Between a robot's last joint and its tool, this elastic piece turns load into strain, so that the arm feels contact. Heights count from its seat in the tool housing, which the joint turns, tool side down.

- Seat: a ledge of inner Ø76 in a Ø101 bore, with eight M4 threads on an 89.5 mm circle and two 4 mm dowel holes opposite each other on the same circle.
- Tool flange below: a Ø46 boss with six M5 threads on a 32 mm circle and two 5 mm dowels on 36 mm. Its screws go in from the joint's side.
- Eight bought strain gauge bridges, each 3 mm long, must tell all three forces and all three moments.
- Loads: a 20 kg tool, and up to 107 N m in twist or tilt.
- It sits in a dry, closed space, and 1500 are made a year.

To tell six components, the piece needs beams that bend both up and down and sideways. Four spokes between hub and rim do this: gauges on their faces read axial force and tilt, gauges on their flanks read side forces and twist.

The material is 7075-T6, for its high yield strength. A disc of Ø100.9 x 9 mm is turned first. Four curved windows, 16 mm wide with round ends, are then milled out, which leaves spokes 8.2 mm wide at their waist. The round ends keep sharp corners away from the gauges.

If two opposite spokes took all 107 N m of tilt, each would carry 107 / 0.062 = 1.7 kN, and bend at its root with about 80 MPa. That is far under yield, so the spokes return to zero.

Counterbores sink the screw heads from each side. The hub's dowels fit a hole and a slot, so their spacing can't jam. The rim's dowels are pressed into two round holes here and enter the housing. It still has two round holes for them, with only 0.02 mm of play, so they jam if the spacing is off by more than that. Before the piece is made, the housing's designer must make one of its two holes a slot, 4.02 mm wide, 5.02 mm long and 6 mm deep, that points to the other. It lets the spacing be off by 0.5 mm, and still keeps the piece from turning.

The part in build123d (millimetres):

```python
"""Sensor flexure. Four spokes between rim and hub bend under the tool's load. Its seat lies at z = -127, and its tool side faces -z."""

import math
from collections import namedtuple
from build123d import *

PIN_FIT = 0.02
PIN_FLOAT = 1  # of the hub's two dowels, the second stands in a slot so much longer than wide
CLEAR = {2: 2.4, 2.5: 2.9, 3: 3.4, 4: 4.5, 5: 5.5, 6: 6.6, 8: 9.0, 10: 11.0}
SINK = {2.5: 5, 3: 6.2, 4: 8, 5: 9.5, 6: 11, 8: 14.5, 10: 18}  # counterbores
TOOL_LEDGE = (-117.5, -127)
FLEXURE_T = 9
FLEXURE_R, FLEXURE_RIM, FLEXURE_HUB, SPOKE_W = 50.5, 39, 23, 8
FLEXURE_Z = TOOL_LEDGE[1] - FLEXURE_T


def polar(r, angle, z=0):
    return (r * math.cos(math.radians(angle)), r * math.sin(math.radians(angle)), z)


FLIP = Rot(180, 0, 0)


def corners(points):
    """The points of an outline; a third number is a chamfer at that corner."""
    out = []
    for k, p in enumerate(points):
        if len(p) == 2:
            out.append(p)
            continue
        for q in (points[k - 1], points[(k + 1) % len(points)]):
            f = p[2] / math.dist(p[:2], q[:2])
            out.append((p[0] + (q[0] - p[0]) * f, p[1] + (q[1] - p[1]) * f))
    return out


def half_section(points):
    """A sketch of (radius, z) points, to revolve about Z."""
    with BuildSketch(Plane.XZ) as section:
        with BuildLine():
            Polyline(*corners(points), close=True)
        make_face()
    return section.sketch


def turned(points):
    with BuildPart() as part:
        revolve(half_section(points), Axis.Z)
    return part.part


Holes = namedtuple("Holes", "places d depth tap thread sink reamed pitch cone through", defaults=(0, 0, None, False, 0, 0, False))


def clearance(places, size, depth, sunk=0):
    return Holes(places, CLEAR[size], depth + 1, sink=(SINK[size], sunk) if sunk else None)


def reamed(places, d, depth):
    return Holes(places, d, depth, reamed=True)


def circle(count, r, z, first=0, under=False):
    return [Pos(polar(r, first + 360 * k / count, z)) * (FLIP if under else Location()) for k in range(count)]


def drill(*groups):
    """Cuts the holes out of the part that is being built."""
    for h in groups:
        steps = ([(h.sink[0] / 2, -h.sink[1])] if h.sink else []) + ([(h.tap / 2, -h.thread)] if h.tap else []) + [(h.d / 2, -h.depth)]
        points, z = [(0, 0.5)], 0.5
        for r, end in steps:
            points, z = points + [(r, z), (r, end)], end
        if h.cone:
            points[1:2] = [(h.cone / 2 + 0.5, 0.5), (h.d / 2, (h.d - h.cone) / 2)]
        tool = turned(points + [(0, z - 0.3 * h.d)])
        with Locations(*h.places):
            add(tool, mode=Mode.SUBTRACT)


Slot = namedtuple("Slot", "place wide depth")  # it lies along the place's x


def dowel_seats(places, d, depth):
    """A reamed hole for the first of two dowels, and for the second a slot along the line between them."""
    first, second = places
    along = Plane(second.position, x_dir=second.position - first.position, z_dir=Plane(second).z_dir)
    return reamed([first], d + PIN_FIT, depth), Slot(along.location, d + PIN_FIT, depth)


def slot_outline(slot):
    with BuildSketch(Plane(slot.place)) as outline:
        SlotOverall(slot.wide + PIN_FLOAT, slot.wide)
    return outline.sketch


def cut_slot(slot):
    extrude(slot_outline(slot), amount=slot.depth, dir=-Plane(slot.place).z_dir, mode=Mode.SUBTRACT)


def flexure_screw_places(z):
    return circle(8, (FLEXURE_R + FLEXURE_RIM) / 2, z, 22.5, under=True)


def rim_dowel_places(z, under=False):
    """Both dowels are pressed in here; the housing still has two round holes for them, and one must become a slot along the line between them."""
    return circle(2, (FLEXURE_R + FLEXURE_RIM) / 2, z, 0, under)


def flexure_section():
    return [(0, FLEXURE_Z), (FLEXURE_R - 0.03, FLEXURE_Z, 0.4), (FLEXURE_R - 0.03, TOOL_LEDGE[1], 0.6), (0, TOOL_LEDGE[1])]


def flexure_windows():
    """Radius of the curved windows' centre line, their width, and the angle from a spoke to their ends' centres."""
    r, wide = (FLEXURE_RIM + FLEXURE_HUB) / 2, FLEXURE_RIM - FLEXURE_HUB
    return r, wide, round(math.degrees(math.asin((wide + SPOKE_W) / 2 / r)))


def hub_screw_places(z):
    return circle(6, 16, z, 30)


def hub_dowel_places(z, under=False):
    """With the screws' friction they hold three times the joint's peak torque."""
    return circle(2, 18, z, 60, under)


def flexure_holes():
    return (clearance(flexure_screw_places(FLEXURE_Z), 4, FLEXURE_T, 4.5), clearance(hub_screw_places(TOOL_LEDGE[1]), 5, FLEXURE_T, 5),
            reamed(rim_dowel_places(TOOL_LEDGE[1]), 4 - PIN_FIT, 5.5), *dowel_seats(hub_dowel_places(FLEXURE_Z, under=True), 5, FLEXURE_T + 1))


(r, wide, start), (*holes, slot) = flexure_windows(), flexure_holes()
with BuildPart() as flexure:
    revolve(half_section(flexure_section()), Axis.Z)
    with BuildSketch(Plane.XY.offset(FLEXURE_Z)):
        for k in range(4):
            SlotArc(Edge.make_circle(r, start_angle=90 * k + start, end_angle=90 * k + 90 - start), wide)
    extrude(amount=FLEXURE_T, mode=Mode.SUBTRACT)
    drill(*holes)
    cut_slot(slot)

result = flexure.part
```
